- Joins a gearbox to the block around its output coupling, with 42 mm between their faces.
- Datum: the shaft's axis and the block's face.
- Block: 124 square with corners of radius 30, 78 long, pilot bore 100 x 3.5. M8 x 120 screws run through it at (±46, ±42) into threads 14 deep.
- Gearbox: 190 square, the same pilot bore, M8 threads 20 deep at (±61, ±61).
- Two 8 x 20 dowels at (53, 22) and (-53, -22) back up each joint. The block's are pressed into the block; the gearbox's are to be pressed in here.
- Coupling: 82 diameter, turning inside. Its clamp screw lies 18 from the datum face and 28 off the axis toward +x, tightened from above (+y) with an 8 mm key.
- Torque: 496 N m at peak. Indoors.
- Thirty needed yearly.

The two neighbours have different screw patterns, so this plate takes one from each side. It is milled from 6061 plate, 146 square and 42 thick between its faces; over the spigots it is 48, so the plate must be thicker than that.

A spigot of 99.9 x 3 on each face centres the joints. The bore is 90, which leaves the coupling 4 mm all round. The block's screws sit in counterbores 12 deep, so their heads lie below the gearbox face. The gearbox's screws enter from the other face, at the corners, where the block's large radius leaves their heads 4.5 mm free.

The inner pattern is the weaker: 4 x 15 kN x 0.15 x 62 mm = 560 N m, against 496. The dowels back it up. Their holes are 8 on the gearbox side, for the press fit, and 8.1 on the block's side, where the spigot does the centring. A slot 11 x 20 from above lets the key in. The coupling turns 39 mm below its mouth; ISO 13857 asks for 100 mm behind a slot of this width, so a finger could be caught if it stayed open. A steel cover 40 x 26 x 2 therefore closes it, with its long side along x. Two M4 x 8 screws hold the cover, in threads 8 deep in the plate's top, 14 to each side of the slot's middle along x. It is screwed on once the clamp screw is tight, and before the drive runs.

CAD program (build123d, mm):

```python
"""Spacer. z = 0 is the block's face, z runs along the shaft toward the gearbox, and y is up."""

import math
from build123d import *

CLEARANCE = {3: 3.4, 4: 4.5, 5: 5.5, 6: 6.6, 8: 9, 10: 11, 12: 13.5, 16: 18, 20: 22}
COUNTERBORE = {3: 6.5, 4: 8, 5: 9, 6: 11, 8: 14.5, 10: 17}
PITCH, TAP_DRILL = {4: 0.7}, {4: 3.3}
RUN_OUT = 3  # pitches of drilled hole under a blind thread
POINT = 140  # drill point
LEAD_IN = 0.5
SLIP = 0.1  # off a spigot, H8/f7
DOWEL_D, DOWEL_L, DOWEL_ROOM = 8, 20, 2
DOWEL_SLIP_D = 8.1
HOUSING_W = 80
MOUNT_SCREWS = [(x, y) for x in (-46, 46) for y in (-42, 42)]
TORQUE_DOWELS = [(53, 22), (-53, -22)]  # in both joints, to the block and to the gearbox
ADAPTER_L = 78
SPACER_L = 42
ADAPTER_X = HOUSING_W / 2
SPACER_X = ADAPTER_X + ADAPTER_L
COUPLING_X = 52
HUB_L = 41
JAW_GAP = 22
COUPLING_END = COUPLING_X + 2 * HUB_L + JAW_GAP
HUB_SCREW_AT = 20
HUB_SCREW_OFF = 28
COUPLING_ROOM = 90
PILOT_D = 100
PILOT_L = 3
ACCESS_D, ACCESS_L = 11, 20  # an 8 mm key passes; a finger may too, so a screwed cover closes the slot
SPACER_ACCESS = COUPLING_END - HUB_SCREW_AT - SPACER_X
SPACER_W, SPACER_R, SPACER_SINK = 146, 2, 12
CORNER_SCREWS = [(x, y) for x in (-61, 61) for y in (-61, 61)]
COVER_SCREWS, COVER_THREAD = [(HUB_SCREW_OFF + x, SPACER_W / 2, SPACER_ACCESS) for x in (-14, 14)], 8  # for the slot's steel cover, 40 x 26 x 2
UP, DOWN = (Align.CENTER, Align.CENTER, Align.MIN), (Align.CENTER, Align.CENTER, Align.MAX)


def chamfered(corners):
    """The (diameter, z) points of a round outline, with its chamfers."""
    points = []
    for k, (d, z, *size) in enumerate(corners):
        for other in (corners[k - 1], corners[(k + 1) % len(corners)]) if size else ():
            share = size[0] / math.hypot((other[0] - d) / 2, other[1] - z)
            points.append((d + (other[0] - d) * share, z + (other[1] - z) * share))
        points += [] if size else [(d, z)]
    return points


def half_section(corners):
    with BuildSketch(Plane.XZ) as section:
        Polygon(*[(d / 2, z) for d, z in chamfered(corners)], align=None)
    return section.sketch


def bore(*corners):
    """Cuts a stepped bore, whose outline begins and ends in the faces that it opens."""
    revolve(half_section([(0, corners[0][1]), *corners, (0, corners[-1][1])]), Axis.Z, mode=Mode.SUBTRACT)


def mouth(d, z, way):
    """The corners of a lead-in at z, for a bore that runs on toward way."""
    return [(d + 2 * LEAD_IN, z), (d, z + way * LEAD_IN)][::way]


def spigot(d, z, length):
    revolve(half_section([(0, z), (d, z), (d, z + length, LEAD_IN), (0, z + length)]), Axis.Z)


def facing(normal, points):
    """Places whose z points along the normal."""
    return [Location(Plane(p, z_dir=normal)) for p in points]


def on_top(points, z):
    return facing((0, 0, 1), [(x, y, z) for x, y in points])


def beneath(points, z):
    return facing((0, 0, -1), [(x, y, z) for x, y in points])


def holes(places, d, depth):
    with Locations(*places):
        Cylinder(d / 2, depth, align=DOWN, mode=Mode.SUBTRACT)


def drilled(places, d, depth):
    """Blind holes that end in the drill's point."""
    holes(places, d, depth)
    with Locations(*[p * Location((0, 0, -depth), (180, 0, 0)) for p in places]):
        Cone(d / 2, 0, d / 2 / math.tan(math.radians(POINT / 2)), align=UP, mode=Mode.SUBTRACT)


def tapped(places, size, depth):
    drilled(places, TAP_DRILL[size], depth + RUN_OUT * PITCH[size])
    holes(places, size, depth)


def counterbored(places, size, sink, depth):
    holes(places, CLEARANCE[size], depth)
    holes(places, COUNTERBORE[size], sink)


def key_slot(width, z):
    """From above, to a coupling hub's screw."""
    with BuildSketch(Plane((HUB_SCREW_OFF, width / 2, z), (0, 0, 1), (0, 1, 0))) as slot:
        SlotOverall(ACCESS_L, ACCESS_D)
    extrude(slot.sketch, -width / 2, mode=Mode.SUBTRACT)


with BuildPart() as spacer:
    with BuildSketch():
        RectangleRounded(SPACER_W, SPACER_W, SPACER_R)
    extrude(amount=SPACER_L)
    spigot(PILOT_D - SLIP, 0, -PILOT_L)
    spigot(PILOT_D - SLIP, SPACER_L, PILOT_L)
    bore(*mouth(COUPLING_ROOM, -PILOT_L, 1), *mouth(COUPLING_ROOM, SPACER_L + PILOT_L, -1))
    counterbored(on_top(MOUNT_SCREWS, SPACER_L), 8, SPACER_SINK, SPACER_L)
    holes(on_top(CORNER_SCREWS, SPACER_L), CLEARANCE[8], SPACER_L)
    drilled(beneath(TORQUE_DOWELS, 0), DOWEL_SLIP_D, DOWEL_L / 2 + DOWEL_ROOM)
    drilled(on_top(TORQUE_DOWELS, SPACER_L), DOWEL_D, DOWEL_L / 2)
    key_slot(SPACER_W, SPACER_ACCESS)
    tapped(facing((0, 1, 0), COVER_SCREWS), 4, COVER_THREAD)

result = spacer.part
```
